- Carries one brushless motor of a survey drone on the end of a nylon arm. 240 a year.
- Datum: the pod's axis and its rim plane.
- Pod: 44 mm outside, 40.8 mm bore. Four brass sleeves end 2 mm below the rim at (±5.75, ±15.8); M3 screws come up through them and reach 3.5 mm beyond.
- Motor on the outer side: foot 38 mm across and 4.5 mm thick, with four M3 threads on a 25 mm circle at 45 degrees. M3 x 8 screws come from the pod's side. Two windows in the foot, 6 x 10 mm at (±12.5, 0), pass leads and cooling air and must stay open.
- Load: 20 N along the axis, pulling or pushing, and 0.45 N m of torque.
- The motor runs warm; rain can reach it.

A warm motor on nylon would lose its screw preload, so the seat is 6061-T6 and clamps against the brass sleeves, metal to metal.

It is a round disc, turned from bar and then drilled and tapped on the mill. A 44 mm flange, 2 mm thick, lies on the pod's rim. A 40.4 mm spigot centres it with 0.2 mm of play all round and reaches 2 mm down to the sleeves. The total of 4 mm suits both sets of screws: those from the pod find 3.5 mm of thread without touching the motor, and the M3 x 8 motor screws pass through and enter the foot by 4 mm.

The two 6 x 10 mm windows repeat those of the foot, so leads and air go straight through. There is also a 10 mm centre hole. A 0.5 mm chamfer leads the spigot in.

The model, in CadQuery:

```python
"""Motor seat. The origin is on the motor's face. A spigot centres the seat in the pod."""

import math
import cadquery as cq

SIDES = (1, -1)
M3 = 3
M3_CLEAR = 3.4
LEAD_IN = 0.5
POD_D = 44
SEAT_T, SEAT_FLANGE, SEAT_SPIGOT, SEAT_SCREW_R, SEAT_SCREW_ANGLE = 4, 2, 40.4, 16.8, 70
SEAT_CENTRE_D, SEAT_WINDOW, SEAT_WINDOW_R, SEAT_WINDOW_X = 10, (6, 10), 2.5, 12.5
MOTOR_PCD = 25

SEAT_SCREWS = [2 * SEAT_SCREW_R * f(math.radians(SEAT_SCREW_ANGLE)) for f in (math.cos, math.sin)]
SEAT_WINDOWS = [(s * SEAT_WINDOW_X, 0) for s in SIDES]

spigot = cq.Workplane("XY").circle(SEAT_SPIGOT / 2).extrude(-SEAT_T).faces("<Z").edges().chamfer(LEAD_IN)
windows = (
    cq.Workplane("XY")
    .pushPoints(SEAT_WINDOWS)
    .rect(*SEAT_WINDOW)
    .extrude(-SEAT_T)
    .edges("|Z")
    .fillet(SEAT_WINDOW_R)
)

seat = (
    cq.Workplane("XY")
    .circle(POD_D / 2)
    .extrude(-SEAT_FLANGE)
    .union(spigot)
    .cut(windows)
    .faces(">Z")
    .workplane(origin=(0, 0, 0))
    .hole(SEAT_CENTRE_D)
    .polarArray(MOTOR_PCD / 2, 45, 360, 4)
    .hole(M3_CLEAR)
    .rarray(*SEAT_SCREWS, 2, 2)
    .hole(M3)
)

result = seat
```
